On top of a delivery robot's mast sits a camera head, and this is its main housing. Heights are from the mast's top. The mast is 95 mm in diameter, closed by a plate with a 40 mm cable hole and four M5 threads on a 66 mm circle. Four cameras look out 50 mm up: straight ahead, straight back and 45 degrees to either side of back. Each looks through a bevelled glass 29 mm across and 2 mm thick. Two 12 mm lamps sit 61 mm up, 57 degrees to either side of ahead. A brim closes the housing at 82 mm on a sponge ring, 152 mm outside and 146 inside. Another camera's cable leaves downward, 56 mm ahead and 30 mm to the left, into that camera's own housing, which is glued to the outside of this one and covers the hole. A person pulling on the head puts 30 N m on the joint with the mast. It must keep out jets of water, in sun and from -25 to +55 C. We need 100 a year.

At 100 a year the mould must stay simple. The drum is injection-moulded in ASA, which stands sunlight, and its form opens straight along the axis. The drum wall has 1 degree of draft and the sleeve 0.6. The windows and lamp holes would need slides in the tool, so they are drilled afterwards in a jig.

The wall is 3 mm, ending in the ring that the sponge needs. A 3.5 mm floor rests on the mast's plate, and four screws through it take the 30 N m: about 450 N across the 66 mm circle. A sleeve reaches 83 mm down over the mast, so rain runs off outside the joint. Alone it would not stop a jet from below: the gap round the mast is 1 mm wide at the sleeve's foot, and a bare floor does not seal on the plate. So the head is set down on an unbroken 3 mm bead of neutral-cure silicone, laid on the plate in an 84 mm circle, outside the four screws and the cable hole. The screws are tightened while it is wet, so that the floor still comes to rest on the plate. The bead also glues the drum to the mast; the cameras and wiring inside come out at the top, with the drum in place. Inside, a ring-shaped trough keeps the corner above the sleeve from becoming a thick lump that would sink. Each window hole is 25 mm with a bevelled seat, which sets the glass about 1 mm below the surface at its top and bottom. The glass is flat and the drum round: 14.5 mm to either side the surface has fallen back 1.4 mm, so there the glass's edge stands 0.4 mm proud, and the adhesive must be drawn up over it.

The model, in CadQuery:

```python
"""Head drum."""

import math
import cadquery as cq

SIDES = (1, -1)
UP = (0, 0, 1)
PANE_T = 2
HEAD_PCD = 66
DRAFT = math.tan(math.radians(1))
FIT_DRAFT = math.tan(math.radians(0.6))
COLLAR_R = 52
COLLAR_IN = 47.9
HEAD_WALL = 3
DRUM_R = 76
DRUM_TOP = 82
SLEEVE_FOOT, DRUM_NECK, DRUM_KNEE, DRUM_FLOOR, STEREO_CABLE = -83, -12, 8, 3.5, (30, -56)
DRUM_EYES, DRUM_EYE_Z, DRUM_EYE_D, BEACON_TURN, BEACON_Z = (0, 135, 180, 225), 50, 29, 57, 61
WINDOW_SINK = 1


def facing(turn):
    """The level direction that is turned so far from ahead toward the left side."""
    turn = math.radians(turn)
    return cq.Vector(math.sin(turn), -math.cos(turn), 0)


def turned(profile):
    """A body of revolution about z through (radius, z) corners; a third number rounds that corner."""
    corners = [corner[:2] for corner in profile]
    section = cq.Sketch().polygon([*corners, corners[0]])
    for r, z, blend in (corner for corner in profile if len(corner) == 3):
        section = section.vertices(cq.selectors.NearestToPointSelector((r, z, 0))).fillet(blend).reset()
    return cq.Workplane("XZ").placeSketch(section).revolve(360, (0, 0, 0), (0, 1, 0))


def round_head(turn, radius, z):
    """The workplane on the drum's side that looks outward."""
    way = facing(turn)
    return cq.Workplane(cq.Plane(way * radius + cq.Vector(0, 0, z), UP, way))


def drum_r(z):
    return DRUM_R - (DRUM_TOP - z) * DRAFT


def drum_body():
    """The drum and its sleeve as a full body, with the bore that sits on the mast."""
    outside = [(COLLAR_R + (SLEEVE_FOOT - DRUM_NECK) * FIT_DRAFT, SLEEVE_FOOT), (COLLAR_R, DRUM_NECK, 1.5), (drum_r(DRUM_KNEE), DRUM_KNEE, 6), (DRUM_R, DRUM_TOP)]
    bore = [(0, 0), (COLLAR_IN - 0.2, 0, 0.8), (COLLAR_IN - 0.2 - SLEEVE_FOOT * FIT_DRAFT, SLEEVE_FOOT)]
    return turned([*bore, *outside, (0, DRUM_TOP)])


WINDOW_HOLE = DRUM_EYE_D - 2 * PANE_T

floor, trough = DRUM_FLOOR, DRUM_NECK + 4.5
room = [(0, -1), (20, -1), (20.2, floor), (COLLAR_R - 1.5, floor, 1.5), (COLLAR_R - 1.2, trough, 0.8), (COLLAR_R + 0.6, trough, 1), (drum_r(DRUM_KNEE) - HEAD_WALL, DRUM_KNEE + 1.4, 3), (DRUM_R - HEAD_WALL, DRUM_TOP), (0, DRUM_TOP)]
drum = drum_body().cut(turned(room))

# a bead of silicone on the mast's plate, outside these, keeps jets out
screws = cq.Workplane("XY").polarArray(HEAD_PCD / 2, 0, 360, 4).circle(5.5 / 2).extrude(floor)
drum = drum.cut(screws)
drum = drum.cut(cq.Solid.makeCone(5, 5.5, 24, cq.Vector(*STEREO_CABLE, DRUM_NECK), cq.Vector(*UP)))

for turn in DRUM_EYES:
    drum = drum.cut(round_head(turn, drum_r(DRUM_EYE_Z), DRUM_EYE_Z).circle(WINDOW_HOLE / 2).extrude(-10))
for side in SIDES:
    drum = drum.cut(round_head(side * BEACON_TURN, DRUM_R, BEACON_Z).circle(12.2 / 2).extrude(-10))

# the windows' bevelled seats
for turn in DRUM_EYES:
    way = facing(turn)
    seat = way * (drum_r(DRUM_EYE_Z) - WINDOW_SINK - PANE_T) + cq.Vector(0, 0, DRUM_EYE_Z)
    drum = drum.cut(cq.Solid.makeCone(WINDOW_HOLE / 2, WINDOW_HOLE / 2 + 5, 5, seat, way))

result = drum
```
